The carriage of a robot track has to push and pull its cable chain, which ends well below it. Design the link between them.

Datum: the middle of the upper face of the chain's end bracket. That face has four M6 threads on 30 × 130 mm (30 along the travel). Two more M6 screws pass down through it, 37 mm either side of the datum across the travel, for the cable clamp. The chain pulls on a line 25 mm below the face.

The carriage plate's underside is 210 mm above. It has three M6 threads 84 mm ahead, at −72, 0 and 72 mm across. A window in the plate reaches from 85 mm behind the datum to 55 mm ahead, and the end bracket's screws must be tightened through it.

The chain takes about 250 N at each reversal, and an estimated 1,400 N in an emergency stop. There is one on each of 25 tracks a year.

The two faces are 210 mm apart and offset by 84 mm, and the lower screws must be open to the window above. A Z does this: a foot on the chain, an upright web ahead of the screws, and a top flange that runs forward to the plate's threads.

The emergency stop sets the thickness. At the top of the web the lever is 227 mm, so 1,400 N makes 318 N m. A web 170 mm wide and 7.9 mm thick has 1,786 mm³: 178 MPa. Across the top flange's three holes it is about 205 MPa, still below the 235 MPa of S235. Plate of 4.8 mm would see almost 500 MPa. A reversal makes only 32 MPa.

The web's front face is 39 mm ahead of the datum, which keeps the bend just clear of the screw heads. The top flange is 68 mm long and reaches 15 mm past its three screws.

It is laser cut and folded twice. The holes are drilled after folding, so that bend error doesn't shift one face's holes against the other's. Zinc plating finishes it.

The model, in CadQuery:

```python
"""Chain driver. A folded Z; the origin is over the middle of the end link."""

from math import radians, sin
import cadquery as cq

GALV = 1.9
LIGHT = 7.94
BEND = 1.25  # inside radius, in thicknesses
CLEAR = {5: 5.5, 6: 6.6, 8: 9, 10: 11, 12: 13.5}
BOTH = (-1, 1)


def corners(length, width, x=0, y=0):
    return [(x + sx * length / 2, y + sy * width / 2) for sx in BOTH for sy in BOTH]


FOOT_H = 118
FOOT_Z = 10  # the feet here are the track's, which stand this far off the floor
FOOT_TOP = FOOT_Z + FOOT_H
BEAM = 139.7
BEAM_TOP = FOOT_TOP + BEAM
SEAT_T = 12.4
SEAT_TOP = BEAM_TOP + SEAT_T
BLOCK_H = 48
TROUGH_FLOOR = FOOT_TOP + GALV
BAR_T = 31
BAR_STEP = 5
BAR_Z = SEAT_TOP + BLOCK_H
BAR_TOP = BAR_T - BAR_STEP
RISER_H = 119
TABLE_Z = BAR_Z + BAR_TOP + RISER_H
LINK = 77
CHAIN_H = 50
END_LINK_L = 50
END_LINK_HOLES = (30, 130)
CLAMP_HOLES = [(0, -37), (0, 37)]
END_LINK_SCREWS = corners(*END_LINK_HOLES)
CHAIN_Z, GLIDE_GAP = TROUGH_FLOOR + CHAIN_H / 2, 1  # the chain's upper run glides on its lower one, and is drawn this far clear of it
LIFT = 25
DRIVER_W = 170
DRIVER_T = LIGHT
DRIVER_WEB = 39
DRIVER_TOP = 68
DRIVER_HOLES = [(84, y) for y in (-72, 0, 72)]
DRIVER_RISE = CHAIN_H + GLIDE_GAP + LINK * sin(radians(LIFT))
DRIVER_H = TABLE_Z - CHAIN_Z - DRIVER_RISE - CHAIN_H / 2


def set_back(t):
    """From a flange's outer face to the start of its bend."""
    return (BEND + 1) * t


back = set_back(DRIVER_T)
web_back = DRIVER_WEB - DRIVER_T
top_end = web_back + DRIVER_TOP

part = (
    cq.Workplane("XZ")
    .moveTo(-END_LINK_L / 2, 0)
    .lineTo(DRIVER_WEB - back, 0)
    .tangentArcPoint((DRIVER_WEB, back), relative=False)
    .lineTo(DRIVER_WEB, DRIVER_H - back)
    .tangentArcPoint((web_back + back, DRIVER_H - DRIVER_T), relative=False)
    .lineTo(top_end, DRIVER_H - DRIVER_T)
    .lineTo(top_end, DRIVER_H)
    .lineTo(web_back + back, DRIVER_H)
    .tangentArcPoint((web_back, DRIVER_H - back), relative=False)
    .lineTo(web_back, back)
    .tangentArcPoint((DRIVER_WEB - back, DRIVER_T), relative=False)
    .lineTo(-END_LINK_L / 2, DRIVER_T)
    .close()
    .extrude(DRIVER_W / 2, both=True)
)

holes = (
    cq.Workplane("XY", origin=(0, 0, -1))
    .pushPoints(END_LINK_SCREWS + CLAMP_HOLES + DRIVER_HOLES)
    .circle(CLEAR[6] / 2)
    .extrude(DRIVER_H + 2)
)

result = part.cut(holes)
```
